A warehouse robot drives and brakes on two wheels. This part is the running surface of one wheel.

- It sits on an aluminium hub rim, 184 mm in diameter and 50 mm wide. The hub has a 30 mm centre bore.
- The axle is 100 mm above the floor.
- The surface runs true to the hub's bore within 0.1 mm.
- Load: 1,800 N down, with 450 N along the floor in a stop. The motor can put 110 N m into the hub.
- Speed up to 1.6 m/s. The robot also turns on the spot under load, and the wheel may lean by half a degree.
- Floor: dry, dusty concrete, 5 to 35 °C.
- Free room beside the rim: 5 mm inboard, 14 mm outboard.
- 600 a year.

The tread has to grip dusty concrete and stay on a smooth metal rim. TPU does both when it is injected round the blasted and primed hub. The bond covers π x 184 x 50 = 28,900 mm², but the floor's pull goes mostly through the part of it above the contact patch. 110 N m is 1,100 N at the floor. Pressed in by about 0.5 mm, the tread touches over a length of 2 x √(2 x 100 x 0.5) = 20 mm, so the bond there is sheared by about 1,100 / (20 x 50) = 1.1 MPa. A sound bond on primed metal holds several times that.

The axle height and the rim leave 8 mm of thickness at the middle. The tread is as wide as the rim, 50 mm, which uses the whole bond and stays out of the side gaps.

The surface is crowned: the radius falls by 0.5 mm from the middle to each edge, a slope of about 1.1°. A wheel that leans by half a degree therefore still bears near its middle and not on an edge. The corners are cut by 2.5 mm.

Moulding alone won't hold 0.1 mm of run-out. The crown is moulded with stock and turned afterwards, with the hub set true by its 30 mm bore. The same cut removes gate and flash.

CAD program (build123d, mm):

```python
"""Wheel tread."""

import math
from build123d import *

def sin(angle):
    return math.sin(math.radians(angle))


def tan(angle):
    return math.tan(math.radians(angle))


WHEEL_D = 200
WHEEL_W = 50
TREAD_T = 8


def corner_cuts(points):
    """For each corner (x, y, radius) of a polygon: where its rounding begins, its middle, and where it ends."""
    cuts = []
    for k, point in enumerate(points):
        here, radius = Vector(*point[:2]), point[2] if len(point) > 2 else 0
        back, on = ((Vector(*points[i % len(points)][:2]) - here).normalized() for i in (k - 1, k + 1))
        half = back.get_angle(on) / 2
        reach = radius / tan(half)
        cuts.append((here + back * reach, here + (back + on).normalized() * (radius / sin(half) - radius), here + on * reach) if radius else (here,))
    return cuts


def outline(points):
    """A polygon with rounded corners, as a face that looks up."""
    cuts = corner_cuts(points)
    with BuildSketch() as sketch:
        with BuildLine():
            for cut, following in zip(cuts, cuts[1:] + cuts[:1]):
                if len(cut) == 3:
                    ThreePointArc(*cut)
                if (following[0] - cut[-1]).length > 1e-6:
                    Line(cut[-1], following[0])
        make_face()
    face = sketch.face()
    return face if face.normal_at().Z > 0 else -face


def chamfered(points):
    """A turned section (r, z, chamfer) with its chamfers cut."""
    out = []
    for k, point in enumerate(points):
        here = Vector(*point[:2])
        ends = [here + (Vector(*points[i % len(points)][:2]) - here).normalized() * point[2] for i in (k - 1, k + 1)] if len(point) > 2 else [here]
        out += [(v.X, v.Y) for v in ends]
    return out


def turn(section, mode=Mode.ADD):
    revolve(Plane.XZ * outline(chamfered(section)), Axis.Z, mode=mode)


RIM_R = WHEEL_D / 2 - TREAD_T
TREAD_SECTION = [(RIM_R, 0), (WHEEL_D / 2 - 0.5, 0, 2.5), (WHEEL_D / 2, WHEEL_W / 2), (WHEEL_D / 2 - 0.5, WHEEL_W, 2.5), (RIM_R, WHEEL_W)]
section = TREAD_SECTION

with BuildPart() as part:
    turn(section)

result = part.part
```
